Inside a pneumatic rotary unit a piston ends its stroke against a steel screw, and this cushion in the screw's tip has to take up 0.025 J first. It lives in a plain blind pocket, 6 mm across and 8.8 deep, and must stay there without glue yet be replaceable. Once it has braked the piston, it must let the piston reach the steel rim round it. At the lowest supply pressure, 3 bar, the push available for that is 130 N. It works between 5 and 60 °C in greasy air, and 60,000 go into a year's production.

The cushion needs travel, and room to go when it is pressed flush. I mould it in NBR of 90 Shore A as a 5 mm stem on a 6.5 mm foot.

The foot is 3 mm thick and is squeezed into the 6 mm pocket, which holds it. The squeeze makes it grow to 3 × (6.5 / 6)² = 3.5 mm. The stem is 6.4 mm long, so it stands 6.4 + 3.5 − 8.8 = 1.1 mm proud. The slim stem leaves room beside it: the rubber fills 89% of the pocket when flush.

I estimate 78 N at flush, or 78 / 19.6 = 4 N/mm², and 0.040 J taken up, both to be tested. That is below the 130 N, so the piston reaches the rim. A stem 0.2 mm short would take only about 0.027 J.

A notch in the foot lets trapped air out. The mould parts at the foot's shoulder.

The model, in CadQuery:

```python
"""Bumper. At its free length, the foot above its parting plane and the stem below."""

import cadquery as cq

BUMPER_D = 5
BUMPER_STEM_L = 6.4
BUMPER_EDGE = 0.5
BUMPER_FOOT_D, BUMPER_FOOT_T, BUMPER_VENT_D = 6.5, 3, 1.2  # pressed in, the foot grows longer, and the stem stands 1.1 proud

bumper = (
    cq.Workplane("XY")
    .circle(BUMPER_FOOT_D / 2)
    .extrude(BUMPER_FOOT_T)
    .faces("<Z")
    .workplane()
    .circle(BUMPER_D / 2)
    .extrude(BUMPER_STEM_L)
    .faces("<Z or >Z")
    .edges()
    .fillet(BUMPER_EDGE)
)

# This notch lets the air out of the pocket behind the foot
vent = (
    cq.Workplane("XY")
    .center(BUMPER_FOOT_D / 2, 0)
    .circle(BUMPER_VENT_D / 2)
    .extrude(BUMPER_FOOT_T)
)
bumper = bumper.cut(vent)

result = bumper
```
